In the socket half of a coolant coupling, a sprung sleeve closes the ring-shaped gap between a fixed stem and the body, and a 6.65 mm plug nose with a 0.3 mm rounded rim pushes it back 7.9 mm. Taking the shut sleeve's front face as datum, the body has a 6.72 mm bore with a 1 mm cord O-ring in an 8.35 mm groove from 0.3 to 1.5 mm back, then a step at 2.0 mm into a 7.2 mm chamber. The stem's 3.95 mm head carries another 1 mm cord O-ring, 4.3 mm across when free, from 1.4 to 2.6 mm back; it enters from the rear at assembly and from the front at every parting. A spring of 5.5 mm bore and 6.9 mm outside pushes from behind with 7.6 N, and burst pressure of 20.7 bar adds 46 N. The yearly need is 50,000, for water and glycol mix.

The body's O-ring has to pass between sleeve and nose, so the sleeve copies the nose: 6.65 mm outside with a 0.3 mm rim radius. That gives the ring 15% squeeze on either part.

The bore is 4.0 mm. The stem's seal enters it from both ends, so each end has a 20 degree a side lead-in from 4.5 mm, wider than the free seal.

A 7.1 mm collar, 0.4 mm thick, meets the body's step. At burst pressure it carries 54 N on about 8.4 mm² in shear, or 6 MPa. Its 0.05 mm of clearance a side lets coolant escape as the sleeve shuts. Behind it a 5.3 mm hub centres the spring, and the whole sleeve is 3.4 mm long.

It is turned from 316 stainless bar. Both sealing diameters and both lead-ins are cut in one chucking, so they run true to each other.

The part in OpenSCAD (millimetres):

```openscad
// Valve sleeve.

$fn = 96;

// Length of a cone between two diameters.
function taper(d1, d2, angle = 45) = abs(d1 - d2) / 2 / tan(angle);

NOSE_D = 6.65;
VALVE_BORE = 4;
PLAY = 0.05;  // of what slides or slips in
// Mouth, and degrees a side, where the stem's seal enters the sleeve or the nose
LEAD_D = 4.5;
LEAD_IN = 20;
LEAD_L = taper(LEAD_D, VALVE_BORE, LEAD_IN);
TIP_RADIUS = 0.3;  // of nose and sleeve, which pass under the bore seal
GROOVE_W = 1.2;  // for a cord of 1
LAND = 0.5;  // beside a groove
SLEEVE_Z = 9.7;  // the shut sleeve's face
BORE_GROOVE_Z = SLEEVE_Z + TIP_RADIUS;
// Guides the spring, and its step stops the sleeve
CHAMBER_D = 7.2;
CHAMBER_Z = BORE_GROOVE_Z + GROOVE_W + LAND;
// Coolant escapes past it as the sleeve shuts
COLLAR_D = CHAMBER_D - 2 * PLAY;
COLLAR_Z = CHAMBER_Z - SLEEVE_Z;
COLLAR_T = 0.4;
// Centres the spring
HUB_D = 5.3;
HUB_Z = COLLAR_Z + COLLAR_T;
SLEEVE_L = 3.4;

// Outline of (diameter, z)
corners = [
    // Rounded tip
    for (a = [-90 : 360 / $fn : 0])
        [NOSE_D - 2 * TIP_RADIUS * (1 - cos(a)), TIP_RADIUS * (1 + sin(a))],
    [NOSE_D, COLLAR_Z], [COLLAR_D, COLLAR_Z], [COLLAR_D, HUB_Z], [HUB_D, HUB_Z], [HUB_D, SLEEVE_L],
    // Valve bore, with a lead-in at each end
    [LEAD_D, SLEEVE_L], [VALVE_BORE, SLEEVE_L - LEAD_L], [VALVE_BORE, LEAD_L], [LEAD_D, 0],
];

module sleeve() {
    rotate_extrude()
        polygon([for (c = corners) [c[0] / 2, c[1]]]);
}

sleeve();
```
